- Left wall of a benchtop robot's base, 111 mm high, from y 22 to 540. Its outer face is in view.
- Datum: depth inward from the outer face, y from the machine's front datum, z from the underside.
- Carries an 8 mm deck plate with its underside at z 100; M5 screws 38 deep, y 38, 228, 370, 512.
- Guides the edge of a 1 mm sliding sheet: middle at z 108.5, edge 23.5 deep.
- A bridge post bolts to the outer face: M6 at y 429 and 493, z 23 and 81; 5 mm dowels at y 420 and 502, z 81. It can bring 350 N sideways at z 415.
- Cables enter through the post's 30 mm hole at y 461, z 52.
- Floor tray: M4, 18 deep, y 70, 210, 350, 525. Rear panel: M4, 5 deep, z 23 and 81.
- Front tie plate inside: M4 at y 34 and 50, z 23 and 81. Earth screw inside: M4 at y 228, z 23, on a spot kept bare when the wall is anodised.
- Yearly need: 400.

Nearly every neighbour needs a feature that runs the full length, so an extruded 6063 section supplies them together: deck ledge, sheet groove, bottom flange and two ribs. Sawing and drilling finish it.

The wall is 5 mm, thickened to 10 mm in ribs at z 23 and 81, where the post's M6 threads sit. If the post acts alone, 350 N × 392 mm over the 58 mm between bolt rows gives 2.4 kN, or 1.2 kN a bolt.

The groove is 1.6 high and 3 deep, so the sheet has 0.3 mm above and below and engages by 2.5 mm. The 34 mm cable hole lies between the ribs and leaves both whole. Tie and earth threads are blind, with cores 7.5 deep, and do not break through the visible face. Both are 6.2 deep, which leaves 1.3 mm, nearly two pitches, for the tap's lead; an earth thread 7 deep would leave only 0.5 mm, less than one pitch. The earth screw reaches 5.8 in, so it fits. The top also has a T-slot.

The part in CadQuery (millimetres):

```python
"""Left side."""

import math
import cadquery as cq

PITCH = {3: 0.5, 4: 0.7, 5: 0.8, 6: 1, 8: 1.25}
DOWEL_TIGHT = {3: 2.97, 5: 4.97}
BASE_H = 111
BASE_HALF = 230
BASE_REAR = 540
DECK_SINK = 2
FRONT_REAR = 22
END_CAP_T = 10
SIDE_L, SIDE_PADS = BASE_REAR - FRONT_REAR, (23, 81)  # heights of the sides' tapped ribs
SIDE_CORE = 7.5  # depth of the blind core holes in these ribs: the drill's point stays inside the outer face
TIE_SIDE_Y = (34, 50)
SKIN_T = 1
DECK_T = 8
LEDGE = BASE_H - DECK_SINK - SKIN_T - DECK_T
SKIN_PLAY = 0.3
CROSS_BAR_Y = 228  # the second deck screw and the earth screw
DECK_SCREW_X, DECK_SCREW_Y = 192, (38, CROSS_BAR_Y, 370, 512)
TRAY_SCREW_X = 212
TRAY_SCREW_Y = (70, 210, 350, 525)
REAR_SCREW_X = BASE_HALF - 5
WIRE_WAY_Z = 52
POST_WAY = 30
SIDE_EARTH = (CROSS_BAR_Y, SIDE_PADS[0])
POST_FRONT = 408
POST_DEPTH = 106
POST_Y = POST_FRONT + POST_DEPTH / 2
POST_BOLTS = (-32, 32)
POST_DOWELS = [(-41, SIDE_PADS[1]), (41, SIDE_PADS[1])]


def side_section():
    """A channel with a T-slot on top, a groove for the skin and a ledge for the deck; x from the outer face.

    Corners are (x, z) or (x, z, radius).
    """
    skin_z = BASE_H - DECK_SINK - SKIN_T / 2
    low, high = skin_z - SKIN_T / 2 - SKIN_PLAY, skin_z + SKIN_T / 2 + SKIN_PLAY
    runner = [(26, high), (23, high), (23, low), (26, low)]
    grooves = [p for z in (14, BASE_H - 14) for p in ((0, z - 1), (1, z - 1), (1, z + 1), (0, z + 1))]
    half_slot = [(-2.5, 0), (-2.5, -2), (-5, -2), (-5, -6)]
    slot = [(15 + x, BASE_H + z) for x, z in half_slot + [(-x, z) for x, z in half_slot[::-1]]]
    pads = [p for z in SIDE_PADS[::-1] for p in ((5, z + 8, 1), (END_CAP_T, z + 8, 1), (END_CAP_T, z - 8, 1), (5, z - 8, 1))]
    return [
        (0, 0, 1), *grooves, (0, BASE_H, 1), *slot, (26, BASE_H), *runner,
        (26, LEDGE), (46, LEDGE), (46, LEDGE - 8, 1), (21, LEDGE - 8, 2), (21, LEDGE - 2, 1), (5, LEDGE - 2, 1),
        *pads, (5, 7, 1), (26, 7, 1), (26, 0),
    ]


def round_corners(body, section, radius):
    """Fillets the long edges at the section's corners of this radius."""
    corners = [p[:2] for p in section if p[2:] == (radius,)]

    def at_corner(edge):
        c = edge.Center()
        return any(math.hypot(c.x - x, c.z - z) < 0.01 for x, z in corners)

    return body.edges("|Y").filter(at_corner).fillet(radius)


def blind_tap(body, plane, m, points, depth, core=None):
    """Tapped holes with their core holes, sunk from the plane."""
    return (
        body.copyWorkplane(plane)
        .pushPoints(points)
        .hole(m, depth)
        .copyWorkplane(plane)
        .pushPoints(points)
        .hole(m - PITCH[m], core or depth + 2 * PITCH[m])
    )


section = side_section()
part = (
    cq.Workplane("XZ", origin=(0, BASE_REAR, 0))
    .polyline([p[:2] for p in section])
    .close()
    .extrude(SIDE_L)
)
part = round_corners(part, section, 1)
part = round_corners(part, section, 2)

deck = cq.Workplane("XY", origin=(0, 0, LEDGE))
bottom = cq.Workplane("XY")
outer = cq.Workplane("ZY")  # points are (z, y)
inner = cq.Workplane("YZ", origin=(END_CAP_T, 0, 0))
rear = cq.Workplane("ZX", origin=(0, BASE_REAR, 0))  # points are (z, x)

part = part.copyWorkplane(deck).pushPoints([(BASE_HALF - DECK_SCREW_X, y) for y in DECK_SCREW_Y]).hole(5, 8)
part = part.copyWorkplane(bottom).pushPoints([(BASE_HALF - TRAY_SCREW_X, y) for y in TRAY_SCREW_Y]).circle(4 / 2).cutBlind(7)
part = part.copyWorkplane(outer).pushPoints([(z, POST_Y + y) for y in POST_BOLTS for z in SIDE_PADS]).hole(6, END_CAP_T)
part = (
    part.copyWorkplane(outer)
    .pushPoints([(z, POST_Y + y) for y, z in POST_DOWELS])
    .cskHole(DOWEL_TIGHT[5], DOWEL_TIGHT[5] + 2 * 0.4, 90, END_CAP_T)
)
part = blind_tap(part, inner, 4, [(y, z) for y in TIE_SIDE_Y for z in SIDE_PADS], 6.2, SIDE_CORE)
part = blind_tap(part, inner, 4, [SIDE_EARTH], 6.2, SIDE_CORE)  # earth point, left bare
part = blind_tap(part, rear, 4, [(z, BASE_HALF - REAR_SCREW_X) for z in SIDE_PADS], 10)
part = part.copyWorkplane(outer).pushPoints([(WIRE_WAY_Z, POST_Y)]).hole(POST_WAY + 4, END_CAP_T)

result = part
```
